Each support leg of a driverless pallet stacker has a small idle roller at its tip, which helps the leg over an edge as it enters a pallet. We need the roller's axle.

Measure from one outer face of the leg. Its two prongs lie at 0 to 15 mm and 105 to 120 mm, each with a reamed 12 mm bore. The roller between them is acetal, 65 mm in diameter and 88 wide, with a 12.1 mm bore, and turns on the axle. From above, a tapped M6 hole opens into the second prong's bore, 112.5 mm from the datum. At the axle's height, other parts pass 20 mm or more outside the leg's faces.

The roller carries up to 2 kN, spread over its width, at walking pace or less. With a load on the truck it normally hangs clear of the floor. Indoors, with some mop water. 400 a year.

Bending decides the diameter. With 2 kN spread over 88 mm and the prongs' middles 105 apart, the moment is 1 kN x (52.5 - 22) mm = 30.5 Nm. On a 12 mm pin that is about 180 MPa, which C45 carries without hardening.

I start from bright bar, face it to 120 mm so that it ends flush with the leg, and put a 1 mm chamfer on both ends for entry. Grinding to 11.96 leaves 0.04 mm in the reamed bores, so the pin pushes in by hand. Zinc keeps off rust.

A set screw in the M6 hole holds it. Its tip needs somewhere to sit, or it would raise a burr and the pin would not come out again. A groove 7 mm wide with a 10 mm root, from 109 to 116 mm, takes it. The groove lies wholly inside the prong, away from the highest bending.

CAD program (CadQuery, mm):

```python
"""Entry pin."""

import cadquery as cq

RUNNING = 0.04
LEG_W = 120
SLOT_W = 90
ENTRY_PIN = 12
PIN_SET_X = (LEG_W + SLOT_W) / 4


def pin_groove(d, screw):
    """The groove that takes the tip of a pin's set screw: its root diameter, start and end."""
    return d - 2, LEG_W / 2 + PIN_SET_X - screw / 2 - 0.5, LEG_W / 2 + PIN_SET_X + screw / 2 + 0.5


ENTRY_GROOVE = pin_groove(ENTRY_PIN, 6)


def leg_pin(d, root, start, end, lead=1):
    groove = cq.Workplane("XY", origin=(0, 0, start)).circle(d).circle(root / 2).extrude(end - start)
    return (
        cq.Workplane("XY")
        .circle((d - RUNNING) / 2)
        .extrude(LEG_W)
        .edges("%CIRCLE")
        .chamfer(lead)
        .cut(groove)
    )


result = leg_pin(ENTRY_PIN, *ENTRY_GROOVE)
```
